- Joins an insulator ball to a tongue on a line: 28 kN without yielding, 70 kN without breaking.
- Datum: socket floor on the load axis.
- Ball: shank 17 mm, head 33.3 × 13.4 mm, shoulder radius 23 mm. It enters sideways. Slot 19.2 to 20.8 mm; entry 14.5 to 16.1 mm high; chamber at least 34.5 mm across, 20.5 mm high.
- Tongue: 16 to 26 mm thick, edge 30 mm from hole centre. Its 16 mm pin lies at most 80 mm from the seat, with 63 mm between head and split pin.
- Spring clip, 5.5 mm high: slides on the floor through a back window 15 to 17 mm wide, 6.2 to 7.8 mm high. The wall there lies 18 to 24 mm behind the axis. Its 40 mm wings need room from mouth to wall.
- Outdoors for 40 years; no sharp outer edges.
- 50,000 a year; machining time is scarce.

The undercut chamber decides the process. Machining it 50,000 times a year is out, so the body is sand cast in ductile iron, with one core for entry, chamber, slot and window. The mould parts through the load axis and both lugs, with 1.5° of draft. Two 17.5 mm pin holes are drilled, then the body is hot-dip galvanised. The slot is cast at 20.2 mm and the window at 16.2 × 7.5 mm, which leaves room for zinc.

The entry is 45 mm wide for the clip's wings, between side walls about 12 mm thick. Behind the chamber a recess takes the pulled wings. Its floor rises 8° outward, because a flat floor would thin the wall at the rounded back to about 3 mm, where this keeps over 4.

The fork gap is 28 mm for the 26 mm tongue. Outer faces 58 mm apart leave the pin 5 mm of end play. Pin centre to seat is 70 mm. The block's outer edges are rounded 5 mm or more, the mouth's 2.5 mm and the window's 0.5 mm.

CAD program (CadQuery, mm):

```python
"""Body."""

import math
import cadquery as cq

DRAFT = 1.5  # degrees, from the mould's parting at z = 0
CROWN_R = 100  # blends the two drafts of the base, and of the end face
BLOCK_W = 70
BASE_X = -9
END_X = 32
FRONT = 23  # axis to mouth face
BACK = 24  # axis to back face, and the back's radius
END_R = 14
FRONT_R = 7.5
BASE_R = 5
FORK_GAP = 28
LUG_T = 14
LUG_H = 28
LUG_R = 4
ROOT_R = 3
EYE_D = 39
EYE_BLEND_R = 6
EYE_BOSS = 1  # the eyes stand proud of the lugs' outer faces
BOSS_RAMP = 5
BOSS_R = 12
SEAT_TO_PIN = 70
HOLE_D = 17.5
HOLE_SINK_D = 20
# Socket: IEC 60120 size 16A, with room for the zinc
SLOT_W = 20.2  # D1
ENTRY_W = 45  # D2, 34.5 at least
ENTRY_H = 15.4  # H1
ENTRY_ARC_W = 24  # the entry's roof has the seat's radius over this width
CHAMBER_D = 36  # D3
CHAMBER_H = 22  # H2
THROAT_D = 19.8  # where the seat runs out into the slot
SEAT_R = 23  # R1
LIP_R = 3  # R3 and R4
FLOOR_R = 3.5  # under the standard's R5 of 5, which leaves the wings room
MOUTH_R = 2.5
WINDOW_W = 16.2  # B1, 15 to 17 when coated, as cast
WINDOW_H = 7.5  # H3, 6.2 to 7.8 when coated, as cast
WINDOW_R = 1  # its corners
EDGE_R = 0.5  # its edges, on which the clip bears
BACK_WALL = 6  # at the window
RECESS_RISE = 8  # degrees, its floor from the window outward
PIN_X = CHAMBER_H - SEAT_TO_PIN
EYE_Y = FORK_GAP / 2 + LUG_T + EYE_BOSS
CLIP_X = WINDOW_H / 2
SILL_Z = BACK_WALL - BACK  # the window's inner edge


def tan(degrees):
    return math.tan(math.radians(degrees))


def sharp_edges(part):
    """The edges at which two faces meet at a corner."""

    def is_sharp(edge):
        faces = edge.ancestors(part.val(), "Face").Faces()
        n = [face.normalAt(edge.positionAt(0.5)).normalized() for face in faces]
        return len(n) == 2 and n[0].dot(n[1]) < 0.9

    return part.edges().filter(is_sharp)


def socket_block():
    back_y = BLOCK_W / 2 + BACK * tan(DRAFT)
    front_y = BLOCK_W / 2 - FRONT * tan(DRAFT)
    lean = BLOCK_W * tan(DRAFT)
    crown_z = CROWN_R * math.sin(math.radians(DRAFT))  # the crowns' ends
    crown_lean = crown_z * tan(DRAFT)
    crown_top = CROWN_R / math.cos(math.radians(DRAFT)) - CROWN_R
    side = (
        cq.Workplane("XZ", origin=(0, BLOCK_W, 0))
        .moveTo(BASE_X + lean, -BLOCK_W)
        .lineTo(END_X - lean, -BLOCK_W)
        .lineTo(END_X - crown_lean, -crown_z)
        .threePointArc((END_X - crown_top, 0), (END_X - crown_lean, crown_z))
        .lineTo(END_X - lean, BLOCK_W)
        .lineTo(BASE_X + lean, BLOCK_W)
        .lineTo(BASE_X + crown_lean, crown_z)
        .threePointArc((BASE_X + crown_top, 0), (BASE_X + crown_lean, -crown_z))
        .close()
        .extrude(2 * BLOCK_W)
    )
    block = (
        cq.Workplane("YZ", origin=(BASE_X - 1, 0, 0))
        .polyline([(-back_y, -BACK), (back_y, -BACK), (front_y, FRONT), (-front_y, FRONT)])
        .close()
        .extrude(END_X - BASE_X + 2)
        .edges("|X and <Z")
        .fillet(BACK)
        .intersect(side)
    )
    block = (
        sharp_edges(block)
        .filter(lambda e: e.Center().x > END_X - 1 and e.Center().z < FRONT - 1)
        .fillet(END_R)
    )
    block = block.faces(">Z").edges("not <X").fillet(FRONT_R)
    return sharp_edges(block).fillet(BASE_R)


def lugs():
    neck_x = PIN_X + math.sqrt(EYE_D**2 - LUG_H**2) / 2
    inner, outer, tip = FORK_GAP / 2, FORK_GAP / 2 + LUG_T, PIN_X - EYE_D
    plan = (
        cq.Sketch()
        .polygon([
            (tip, inner),
            (END_X, inner),
            (END_X, outer),
            (neck_x + BOSS_RAMP - 1, outer),
            (neck_x - 1, EYE_Y),
            (tip, EYE_Y),
            (tip, inner),
        ])
        .vertices(cq.selectors.BoxSelector((PIN_X, outer - 1, -1), (BASE_X, EYE_Y + 1, 1)))
        .fillet(BOSS_R)
        .reset()
    )
    pair = (
        cq.Workplane("XZ", origin=(PIN_X, 0, 0))
        .circle(EYE_D / 2)
        .extrude(-BLOCK_W)
        .union(cq.Workplane("XZ", origin=(PIN_X / 2, 0, 0)).rect(-PIN_X, LUG_H).extrude(-BLOCK_W))
        .edges("|Y and (not >X)")
        .fillet(EYE_BLEND_R)
        .intersect(cq.Workplane("XY").placeSketch(plan).extrude(EYE_D, taper=DRAFT))
    )
    return (
        sharp_edges(pair)
        .filter(lambda e: e.Center().z > 1 and e.Center().x < BASE_X)
        .fillet(LUG_R)
        .mirror("XY", union=True)
        .mirror("XZ", union=True)
    )


def solid_body():
    """The body's outside, as the pattern has it."""
    return sharp_edges(socket_block().union(lugs())).fillet(ROOT_R)


def socket_profile(width, height, neck, arc_w):
    """Half of the socket's section: floor, wall, roof and neck. The roof is an arc over arc_w, and runs on straight."""
    knee, mid, lip = [
        (height - SEAT_R + math.sqrt(SEAT_R**2 - y**2), y)
        for y in (arc_w / 2, (arc_w + neck) / 4, neck / 2)
    ]
    wall = (knee[0] - (width - arc_w) / 2 * math.tan(math.asin(arc_w / 2 / SEAT_R)), width / 2)
    half = (
        cq.Workplane("XY")
        .moveTo(*lip)
        .lineTo(END_X + 1, neck / 2)
        .lineTo(END_X + 1, 0)
        .lineTo(0, 0)
        .lineTo(0, width / 2)
        .lineTo(*wall)
    )
    if width > arc_w:
        half = half.lineTo(*knee)
    half = half.threePointArc(mid, lip).close()
    nearest = cq.selectors.NearestToPointSelector
    return (
        cq.Sketch()
        .face(half.val())
        .vertices(nearest((0, width / 2, 0)))
        .fillet(FLOOR_R)
        .reset()
        .vertices(nearest((*wall, 0)) + nearest((*lip, 0)))
        .fillet(LIP_R)
        .reset()
    )


def socket_room():
    """Clip recess and window, entry, slot and chamber."""
    entry = socket_profile(ENTRY_W, ENTRY_H, SLOT_W, ENTRY_ARC_W)
    chamber = socket_profile(CHAMBER_D, CHAMBER_H, THROAT_D, CHAMBER_D)
    nearest = cq.selectors.NearestToPointSelector
    above_floor = (
        cq.Workplane("YZ")
        .polyline([
            (0, SILL_Z - WINDOW_W / 2 * tan(RECESS_RISE)),
            (ENTRY_W, SILL_Z + (ENTRY_W - WINDOW_W / 2) * tan(RECESS_RISE)),
            (ENTRY_W, 0),
            (0, 0),
        ])
        .close()
        .extrude(WINDOW_H)
    )
    recess = (  # for the pulled wings
        cq.Workplane("XY")
        .placeSketch(entry)
        .extrude(-BACK)
        .intersect(above_floor)
        .edges("|Z")
        .edges(">X")
        .edges(">Y")
        .fillet(LIP_R)
    )
    window = (
        cq.Workplane("XY")
        .box(WINDOW_H, WINDOW_W / 2, BACK + 1, centered=False)
        .translate((0, 0, -BACK - 1))
    )
    slot_end = (  # the slot's round end
        cq.Workplane("YZ")
        .moveTo(-SLOT_W / 2, 0)
        .threePointArc((0, -SLOT_W / 2), (SLOT_W / 2, 0))
        .close()
        .extrude(END_X + 1)
    )
    return (
        recess.union(window)
        .edges(nearest((CLIP_X, WINDOW_W / 2, SILL_Z)))
        .fillet(EDGE_R)
        .edges(nearest((0, WINDOW_W / 2, -BACK)))
        .fillet(WINDOW_R)  # runs on round the recess's floor
        .union(cq.Workplane("XY").placeSketch(entry).extrude(FRONT + 1))
        .mirror("XZ", union=True)
        .union(slot_end)
        .union(cq.Workplane("XZ").placeSketch(chamber).revolve(360, (0, 0, 0), (1, 0, 0)))
    )


def body_casting():
    casting = (
        solid_body()
        .cut(socket_room())
        .faces(">Z")
        .edges(cq.selectors.NearestToPointSelector((0, 0, FRONT)))
        .fillet(MOUTH_R)  # runs on round the whole mouth and slot
    )
    window = casting.faces("<Z").val().innerWires()[0]
    return casting.newObject(window.Edges()).fillet(EDGE_R)  # the window's outer edge


body = body_casting()
for side in (-1, 1):
    eye = cq.Plane(origin=(PIN_X, side * EYE_Y, 0), xDir=(1, 0, 0), normal=(0, side, 0))
    body = body.copyWorkplane(cq.Workplane(eye)).cskHole(HOLE_D, HOLE_SINK_D, 90, depth=EYE_Y)

result = body
```
